- The seat between a lidar and the steel tube that carries it on a robot's roof.
- Lidar: flat base 100 mm across, three M5 threads 14 mm deep on a 40 mm radius, the first pointing forward. It weighs 0.83 kg, with about 1 kg more on top.
- Tube: 60 mm outside, on the same axis, ending 5 mm below the lidar's base.
- The roof shell and its pedestal are lowered over the finished mast. The tightest opening is 101 mm across.
- Sideways push from a person: 200 N, 130 mm above the tube's end.
- Needed: 200 a year. Damp air, −20 to 45 °C.

A plain disc is enough. It is laser-cut from S235 sheet, 5 mm thick to fill the given height, welded to the tube's end and powder coated with it.

The disc is 98 mm across. It supports nearly the whole base of the lidar, yet stays 1 mm inside its edge, so the 101 mm opening of the pedestal passes over it.

Three 5.5 mm clearance holes sit on the 40 mm radius. The M5 screws come from below, where a 16 mm screw passes the 5 mm plate and enters the lidar by 11 of its 14 mm. Their heads reach in to a radius of 35 mm, which leaves 5 mm outside the tube's 30 mm radius for the weld.

The push makes 200 × 0.13 = 26 N m. Across the 80 mm screw circle that is a few hundred newtons per screw.

The model, in build123d:

```python
"""Lidar flange."""

import math
from build123d import *

LIDAR_D = 100
CLEAR = {3: 3.4, 4: 4.5, 5: 5.5, 6: 6.6, 8: 9, 10: 11, 12: 13.5}
LIDAR_SCREW_R = 40
Z = Vector(0, 0, 1)


def disc(x, y, r):
    return Face(Wire.make_circle(r, Plane((x, y, 0))))


def ring(radius, count, start=0.0):
    return [(radius * math.cos(math.radians(start + 360 * k / count)), radius * math.sin(math.radians(start + 360 * k / count))) for k in range(count)]


def pad(face, start, end, plane=Plane.XY, mode=Mode.ADD):
    """Extrudes a sketch face between two heights over a plane."""
    extrude(plane.offset(start) * face, end - start, dir=plane.z_dir, mode=mode)


def drill(d, depth, spots, way=-Z):
    """Holes from each spot along way."""
    add([Solid.make_cylinder(d / 2, depth, Plane(Vector(at), z_dir=way)) for at in spots], mode=Mode.SUBTRACT)


def plate(face, t, *holes):
    """A flat piece on XY with holes (diameter, spots)."""
    with BuildPart() as flat:
        pad(face, 0, t)
        for d, spots in holes:
            drill(d, t, [(x, y, t) for x, y in spots])
    return flat.part


result = plate(disc(0, 0, LIDAR_D / 2 - 1), 5, (CLEAR[5], ring(LIDAR_SCREW_R, 3)))
```
